When a small robot stands on one leg, a tilt of 0.6 N m, which presses on the motor's side, reaches the horn of its hip's twist servo, and this part must take it before the horn's spline does. It stays with the servo, on steel shims whose underside is nominally 3.6 mm from the flat anodised aluminium yoke that turns ±30 degrees beneath it, dry and indoors. From the twist axis, toward the motor end, two M2 case screws at 27.5, 7.5 mm either side, can hold it; their heads are 1.3 mm high. The turning horn is 20.6 mm across, two fixed screw heads beside it reach 12.4 mm from the axis, and the sheet above ends 10 mm from the axis on the side away from the motor. The yearly number is 40,000.

The tilt becomes a push at some radius, so a larger ring means less force. Its inside must clear the screw heads at 12.4 mm, and I set it at 13.5 mm, which gives about 0.6 / 0.0135 = 44 N. The outside is 17 mm.

Acetal slides dry on anodised aluminium, and the shape moulds in one cavity with no slide.

The ring is 3.55 mm high, which leaves 0.05 mm to the yoke on nominal shims. The yoke turns freely when the leg hangs and touches as soon as the leg tilts. Changing the number of shims takes up the spread of the other parts.

A tail runs out to the two case screws, so the ring needs no fastening of its own. The tail is only 2 mm thick: with 1.3 mm heads on it, 0.3 mm remains to the yoke. The ring is cut off where the sheet above it ends. It reaches only 10 mm from the axis there, but the tilt presses on the motor's side, where the ring is whole.

The part in build123d (millimetres):

```python
"""Thrust ring."""

from functools import cache
from build123d import *

T = 1  # the sheet between the servo and the shims
CLEAR = 2.2  # for 2 mm screws
LEAD_IN = 0.5
NEAR, FAR, SERVO_W, SERVO_R = -10, 30, 20, 2
CASE = 18.5  # the servo's faces, from its middle
HORN_FACE = 23.5
FAR_HOLES = [(27.5, -7.5), (27.5, 7.5)]
THRUST_R, THRUST_PLAY, THRUST_TAIL = (13.5, 17), 0.05, (SERVO_W + 2, 2)  # the hip's thrust ring: radii, gap to the yoke, its tail's width and thickness
SHIM_T, SHIMS = 0.1, 4
THRUST_SEAT = CASE + T + SHIMS * SHIM_T
EYE_D = 10  # the tail's outline starts at half of this from the axis, before a circle within the ring cuts it off


def thrust_arc():
    """The thrust ring's plan, cut off where the sheet above it ends."""
    inner, outer = THRUST_R
    with BuildSketch() as arc:
        Circle(outer)
        Circle(inner, mode=Mode.SUBTRACT)
        with Locations((NEAR, 0)):
            Rectangle(2 * outer, 2 * outer + 1, align=(Align.MIN, Align.CENTER), mode=Mode.INTERSECT)
    return arc.sketch


def thrust_tail():
    """What the twist servo's two screws at the motor end clamp."""
    with BuildSketch() as tail:
        with Locations((FAR + 1, 0)):
            RectangleRounded(FAR + 1 - EYE_D / 2, THRUST_TAIL[0], SERVO_R, align=(Align.MAX, Align.CENTER))
        Circle(sum(THRUST_R) / 2, mode=Mode.SUBTRACT)
        with Locations(FAR_HOLES):
            Circle(CLEAR / 2, mode=Mode.SUBTRACT)
    return tail.sketch


@cache
def make_thrust_ring():
    """On its shims under the servo's sheet, round the horn. The yoke's web slides on it, so that a leg's tilting moment passes the spline by.

    The origin is on the twist axis, midway between the servo's faces; +x runs to the motor end and +z down to the yoke."""
    seat = Plane.XY.offset(THRUST_SEAT)
    with BuildPart() as ring:
        extrude(seat * thrust_arc(), HORN_FACE - THRUST_PLAY - THRUST_SEAT, taper=1)
        chamfer(ring.edges().group_by(Axis.Z)[-1], LEAD_IN)
        extrude(seat * thrust_tail(), THRUST_TAIL[1])
    return ring.part


result = make_thrust_ring()
```
